- Holds a pull ring to the front of a removable steel cover, so that the cover can be drawn out of its box.
- Datum: the cover's back face. The sheet is 1.5 mm thick, with a window 12.6 mm wide and 19 mm high.
- The ring is 3 mm wire. Its two straight ends enter from left and right and must turn freely in front of the cover. Its legs are 17 mm apart inside.
- Load: the cover's weight, 45 N, pulled straight forward.
- It must not come loose when the cover is off, and goes through powder coating with the cover.
- Quantity: 10,000 a year.

If the clip sits behind the sheet and only its loop comes through the window, a pull presses its feet against the cover and the joint need not carry the load alone. The feet are then projection welded. Flat feet would spread the welding current over their whole face, so each foot has a projection 3 mm wide and 0.8 mm high, raised toward the cover 14 mm from the clip's middle. It melts down in the weld until the foot bears on the sheet.

It is a strip of 1.2 mm galvanised steel, 12 mm wide, trimmed and formed in a progressive die. That width passes the 12.6 mm window and leaves 2.5 mm to each leg of the ring.

The loop's underside stands 5 mm from the cover's back, 3.5 mm off its front, so the 3 mm wire has 0.5 mm of play. The strip is 36 mm long overall, and each foot reaches 8.5 mm beyond the window. The feet lie flat: the section's corners are 8 mm from the middle, and the bends begin at 9.2 mm, 0.3 mm inside the window's edge. With corners at 9 mm the bends would begin at 10.05 mm, 0.55 mm outside that edge, and cut 0.13 mm into the sheet there.

As a simple beam over the window's 19 mm, the loop sees 45 x 19 / 4 = 214 N·mm on 2.9 mm³, about 74 MPa.

CAD program (FreeCAD, mm):

```python
"""Ring clip. A loop that stands out through the cover's window; z = 0 is the cover's back, which its feet bear on once welded."""

import math

import FreeCAD as App
import Part
from FreeCAD import Vector

CLIP_T = 1.2
CLIP_W = 12
# the feet's bends begin 9.2 from the middle, inside the window's edge at 9.5
CLIP_SECTION = [(-18, -CLIP_T / 2), (-8, -CLIP_T / 2), (-5.5, 5.6), (5.5, 5.6), (8, -CLIP_T / 2), (18, -CLIP_T / 2)]
PROJECTION_AT = 14  # from the clip's middle
PROJECTION_D = 3
PROJECTION_H = 0.8  # it melts down in the weld


def strip(points, start, end, t, r):
    """Bent sheet along a middle line in the YZ plane, from start to end along X."""
    axis = Vector(1, 0, 0)
    points = [Vector(start, y, z) for y, z in points]
    bend_r = r + t / 2
    sides = []
    tips = []
    for offset in (-t / 2, t / 2):
        edges = []
        u = (points[1] - points[0]).normalize()
        first = last = points[0] + axis.cross(u) * offset
        for a, corner, b in zip(points, points[1:], points[2:]):
            u = (corner - a).normalize()
            v = (b - corner).normalize()
            half = u.getAngle(v) / 2
            setback = bend_r * math.tan(half)
            inward = (v - u).normalize()
            centre = corner + inward * (bend_r / math.cos(half))
            p1 = corner - u * setback + axis.cross(u) * offset
            p2 = corner + v * setback + axis.cross(v) * offset
            middle = centre - inward * centre.distanceToPoint(p1)
            edges.append(Part.LineSegment(last, p1).toShape())
            edges.append(Part.Arc(p1, middle, p2).toShape())
            last = p2
        v = (points[-1] - points[-2]).normalize()
        tip = points[-1] + axis.cross(v) * offset
        edges.append(Part.LineSegment(last, tip).toShape())
        sides.append(edges)
        tips.append((first, tip))
    start_cap = Part.LineSegment(tips[1][0], tips[0][0]).toShape()
    end_cap = Part.LineSegment(tips[0][1], tips[1][1]).toShape()
    section = Part.Face(Part.Wire(sides[0] + [end_cap] + sides[1][::-1] + [start_cap]))
    return section.extrude(axis * (end - start))


clip = strip(CLIP_SECTION, -CLIP_W / 2, CLIP_W / 2, CLIP_T, CLIP_T)

# weld projections: raised toward the cover, hollow behind
for y in (-PROJECTION_AT, PROJECTION_AT):
    raised, hollow = [Part.makeCone(PROJECTION_D / 2, PROJECTION_D / 2 - PROJECTION_H, PROJECTION_H, Vector(0, y, z))
                      for z in (0, -CLIP_T)]
    clip = clip.fuse(raised).cut(hollow)

result = clip
Part.show(result)
```
